A horizontal deck carries a heated well and the upper covers above the electronics. Damp, warm; 2,000 a year. (x, y) from the machine's middle, y rearward.

- Supports below, M4: (±126, −93), (±126, 148), (±126, 222)
- Cover posts above, M4, 55 N each: (±166, −190), (±166, 212)
- Well spacers above, M4, 31 N each: x 112 and −120, y −24 and 165
- Panel bracket, M4 from above: x ±40 and ±105, y −183
- Hung below, M4: (±80, 171), (±102, −68), (±102, −128), (±130, −169)
- Drain spout through it: x ±82.5, y −169 to −59.5, R10.5
- Drive plate and gears through it: x 138 to 170, y −148 to 160
- Motor through it: x 53 to 138, y 59 to 119
- Grommet holes: 22 mm at (−100, 222), (70, 222); 12 mm at (−122, −148)
- Earth stud M4: (−35, 232)

Surrounding cover, inside: x ±193.5, y −234 to 259.5, front bowed R1556, corners R42.5 in front and R28.5 at the rear.

Two large openings lie side by side just where the front posts' load passes, so I check that section first. Each post's 55 N stands 97 mm ahead of the front supports. The right side is the weaker: beside spout and drive, less a screw hole, 70 mm of sheet is left, and 5.3 N m on 2 mm gives about 115 MPa, which DC01 bears.

It stays flat, so a laser makes it whole. Powder coat protects it from damp, with the earth point and the nuts' seats left bare.

The outline keeps 0.5 mm inside the cover. The spout's opening is 0.3 mm larger all round than the spout. Drive plate, gears and motor share one window, cut from the side of the drive toward the middle, with 4 mm beside the motor and 7 mm at its end.

Most screws pass through 4.5 mm holes. The bracket's four screws come from above and end here, so they get 5.4 mm holes for pressed-in nuts.

The model, in CadQuery:

```python
"""Deck."""

from math import atan2, cos, degrees, radians, sin, sqrt
import cadquery as cq

SIDES = (1, -1)


def polar(centre, radius, angle):
    return centre[0] + radius * cos(radians(angle)), centre[1] + radius * sin(radians(angle))


def both(*points):
    """Each point, and its twin across the middle plane."""
    return [(side * p[0], *p[1:]) for p in points for side in SIDES]


def grid(across, along, centre=(0, 0)):
    return [(centre[0] + u * across / 2, centre[1] + v * along / 2) for u in SIDES for v in SIDES]


BAND_PLAN = (197, -237.5, 263, 46, 32, 1560)
SHELL_WALL = 3.5
THIN_WALL = 2.5
SHEET = 2
SEAM = 0.3
DECK_Z = 308
CHUTE_LUGS = both((130, -169))
POSTS = both((166, -190), (166, 212))
FRAME_X = 138
TROUGH_SHIFT = 8  # the well's left spacers stand so much further out than its right ones
CRADLE_SPACERS = [(x, y) for y in (-24, 165) for x in (112, -112 - TROUGH_SHIFT)]
THROAT_SPOUT = (80, -166.5, -62)
TRAY = (88, -176, -54)
RUNNER_X = TRAY[0] + SHEET
RUNNER_Y = -98
RUNNER_PITCH = 60
RUNNER_HOLE = 12
DECK_WAYS = [(-100, 222), (70, 222)]
WAY_D = 22
GUARD_WAY, GUARD_WAY_D = (-122, -148), 12
SCREWS = {
    "Hanger screw": [(x, 171) for x in (-80, 80)],
    "Deck screw": both((126, -93), (126, 148), (126, 222)),
    "Chute screw": CHUTE_LUGS,
    "Runner screw": grid(2 * (RUNNER_X + RUNNER_HOLE), RUNNER_PITCH, (0, RUNNER_Y)),
    "Post screw": POSTS,
    "Spacer screw": CRADLE_SPACERS,
    "Bracket screw": [(x, -183) for x in (-105, -40, 40, 105)],
}
DECK_EARTH = (-35, 232)
CLINCH_HOLE = {"M3": 4.2, "M4": 5.4}


def plan(sizes, z, inset=0):
    """A cover's outline at height z, drawn in all round by inset."""
    half, front, rear, r_front, r_rear, bow = sizes
    half, front, rear, r_front, r_rear, bow = half - inset, front + inset, rear - inset, r_front - inset, max(r_rear - inset, 1), bow - inset
    corner = (half - r_front, front + bow - sqrt((bow - r_front) ** 2 - (half - r_front) ** 2))
    turn, back = degrees(atan2(corner[1] - front - bow, corner[0])), (half - r_rear, rear - r_rear)
    p = [polar(corner, r_front, a) for a in (turn, turn / 2, 0)] + [polar(back, r_rear, a) for a in (0, 45, 90)]
    q = [(-x, y) for x, y in p]
    return (
        cq.Workplane("XY", origin=(0, 0, z))
        .moveTo(*q[0])
        .threePointArc((0, front), p[0])
        .threePointArc(p[1], p[2])
        .lineTo(*p[3])
        .threePointArc(p[4], p[5])
        .lineTo(*q[5])
        .threePointArc(q[4], q[3])
        .lineTo(*q[2])
        .threePointArc(q[1], q[0])
        .close()
    )


deck = plan(BAND_PLAN, DECK_Z, SHELL_WALL + 0.5).extrude(SHEET)

half, front, rear = THROAT_SPOUT
gap = THIN_WALL + SEAM
throat = (
    cq.Workplane("XY", origin=(0, (front + rear) / 2, DECK_Z))
    .rect(2 * (half + gap), rear - front + 2 * gap)
    .extrude(SHEET)
    .edges("|Z")
    .fillet(8 + gap)
)

window = [(FRAME_X - 1, -152), (173, -152), (173, 172), (FRAME_X - 1, 172), (FRAME_X - 1, 123), (46, 123), (46, 55), (FRAME_X - 1, 55)]
# for the drive plate and the feed motor
opening = cq.Workplane("XY", origin=(0, 0, DECK_Z)).polyline(window).close().extrude(SHEET).edges("|Z").fillet(3)

screw_holes = [
    at
    for job in ("Deck screw", "Hanger screw", "Post screw", "Spacer screw", "Chute screw", "Runner screw")
    for at in SCREWS[job]
]

deck = (
    deck.cut(throat)
    .cut(opening)
    .faces(">Z")
    .workplane(origin=(0, 0, 0))
    .pushPoints(screw_holes)
    .hole(4.5)
    .pushPoints(SCREWS["Bracket screw"])
    .hole(CLINCH_HOLE["M4"])
    .pushPoints([DECK_EARTH])
    .hole(4)
    .pushPoints(DECK_WAYS)
    .hole(WAY_D)
    .pushPoints([GUARD_WAY])
    .hole(GUARD_WAY_D)
)

result = deck
```
